Please design the part that holds a swivel's main bearing in its aluminium housing. The housing has a bore of 46.00 mm, 6.5 mm deep from its top face, with a flat floor. The bearing, 30 x 42 x 7 mm, stands on that floor, so it ends 0.5 mm above the top face. Its outer ring reaches in to 38.8 mm diameter at the shoulder. Inside it a 33 mm collar turns, and an arm sweeps 3 mm above the housing. The bearing must not be pinched, because its clearance is small. It carries the arm and its part, about 4 N at up to 45 mm beyond the bearing. Each of the 200 drives a year takes one.

The gap between bearing and housing is 2 mm all round, so this becomes a thin skirt with a rim and a lip, turned from stainless 303. The skirt is 46.08 mm outside, 0.08 mm tight in the housing.

Pressing it in closes the thin wall by about 0.04 mm. I therefore bore the bearing's seat to 42.06 mm. It ends near 42.02 mm, the bearing stays free, and retaining compound fills the rest.

A rim 50 mm across lands on the housing's top face and sets the depth. The skirt stops 0.2 mm above the floor, so the rim seats before the skirt can. A lip with a 39 mm bore covers the bearing's outer ring from above and clears the turning collar by 3 mm all round. Its underside lies 0.6 mm above the rim's, which leaves 0.1 mm over the bearing. With no gap there, a housing bore a few hundredths shallow would make the lip pinch the outer ring against the floor and hold the rim off. The 0.6 mm is held to 0.05 mm either way, and I ask the housing's designer to hold the bore's 6.5 mm as closely. At worst that leaves 0.55 + 6.45 = 7.00 mm for the bearing, whose width is 7 mm at most, so the lip can't press on it. The ring stands 2 mm proud, which leaves 1 mm to the arm.

The model, in build123d:

```python
"""Bearing ring. z runs up from the housing's underside: the bore's floor is at 26.5, the housing's top face at 33."""

from build123d import *

HOUSING_H = 33.0
MAIN_BEARING = (30.0, 42.0, 7.0)
BEARING_Z, RING_SKIRT, RING_D, RING_H, RING_BORE = 26.5, 46.0, 50.0, 2.0, 39.0


def half_section(points, plane=Plane.XZ):
    """The section of a turned piece, from (diameter, height) corners."""
    with BuildSketch(plane) as section:
        with BuildLine():
            Polyline(*[(d / 2, z) for d, z in points], close=True)
        make_face()
    return section.sketch


COLLAR_Z = BEARING_Z + MAIN_BEARING[2]
RING_FOOT, RING_FIT, RING_TOP = BEARING_Z + 0.2, RING_SKIRT + 0.08, HOUSING_H + RING_H
RING_OUTSIDE = [(RING_FIT - 0.6, RING_FOOT), (RING_FIT, RING_FOOT + 0.6), (RING_FIT, HOUSING_H), (RING_D, HOUSING_H), (RING_D, RING_TOP - 0.6), (RING_D - 1.2, RING_TOP)]
RING_SEAT_D = MAIN_BEARING[1] + 0.06  # the thin skirt closes by 0.04 as it is pressed in; the bearing stays free in it, and is bonded
LIP_Z = COLLAR_Z + 0.1  # clear of the bearing, so that the rim seats first; held to 0.05 either way from the rim's underside
RING_INSIDE = [(RING_SEAT_D + 0.6, RING_FOOT), (RING_SEAT_D, RING_FOOT + 0.3), (RING_SEAT_D, LIP_Z), (RING_BORE, LIP_Z), (RING_BORE, RING_TOP)]

with BuildPart() as ring:
    revolve(half_section(RING_OUTSIDE + RING_INSIDE[::-1]), Axis.Z)

result = ring.part
```
